The calf support of an ankle trainer swings on two plate legs, and each leg needs a guide that keeps it close to the wall of the drive box. Measured from the inner face of that wall, the 3 mm leg begins 3.6 mm away, and the foot tray's wall stands 10 mm away. The leg has a slot 7 mm wide, curved on a radius of 91 mm, with one square end. The guide runs in the slot, holds the leg from behind, and stops it at the square end with up to 280 N. An M5 screw comes through the box wall and reaches 7 mm beyond it; only its head can be reached with a tool. The yearly need is 4,000.

One turned piece can be nut, spacer and retaining head. Free-cutting steel suits the small tapped part, and zinc plating protects it.

The sleeve is 6.8 mm long: 3.6 mm of gap, 3 mm of leg and 0.2 mm of play, so tightening the screw never grips the leg. A head 14 mm across and 2 mm thick holds the leg. The total of 8.8 mm clears the tray wall.

A round sleeve for a 7 mm slot would have a thin wall all round an M5 thread. Instead the sleeve is 9 mm across with two milled flats 6.6 mm apart. The wall is then 0.8 mm only at the flats, and the spacer cannot turn in the slot while the screw is tightened.

At the stop, 280 N acts 5.1 mm from the box wall. With 4.2 mm from the axis to the edge of the seat, about 340 N of screw tension keeps the spacer seated, which is little for an M5.

The model, in FreeCAD:

```python
"""Guide spacer. A shoulder nut, put through the slot from within and screwed to the box side at z = 0. Its flats run in the slot, and its head keeps the leg."""

import FreeCAD as App
import Part
from FreeCAD import Vector

NEAR, FAR = -1, 1
SIDES = (NEAR, FAR)
SHEET = 3
PLAY = 0.2
END_PLAY = 0.6
PIVOT_FLANGE = 3
CALF_GAP = PIVOT_FLANGE + END_PLAY
EDGE = 0.5  # the usual chamfer of turned pieces
GUIDE_SLOT = 7
SPACER_D, SPACER_FLATS, SPACER_LENGTH = 9, GUIDE_SLOT - 2 * PLAY, CALF_GAP + SHEET + PLAY
SPACER_HEAD_D, SPACER_HEAD, SPACER_THREAD = 14, 2, 5


def turned(profile):
    """A round body about Z through the corners (radius, z)."""
    points = [Vector(radius, 0, z) for radius, z in profile]
    face = Part.Face(Part.makePolygon(points + points[:1]))
    return face.revolve(Vector(0, 0, 0), Vector(0, 0, 1), 360)


def guide_spacer_blank():
    bore, sleeve, head, back = SPACER_THREAD / 2, SPACER_D / 2, SPACER_HEAD_D / 2, -SPACER_LENGTH - SPACER_HEAD
    return turned([(bore, 0), (bore, back), (head - EDGE, back), (head, back + EDGE), (head, -SPACER_LENGTH), (sleeve, -SPACER_LENGTH),
                   (sleeve, -0.3), (sleeve - 0.3, 0)])


body = guide_spacer_blank()
across = SPACER_FLATS
start = -SPACER_LENGTH
length = SPACER_LENGTH

for side in SIDES:
    corner = Vector(side * across - across / 2, -3 * across / 2, start)
    body = body.cut(Part.makeBox(across, 3 * across, length, corner))

result = body.removeSplitter()
Part.show(result)
```
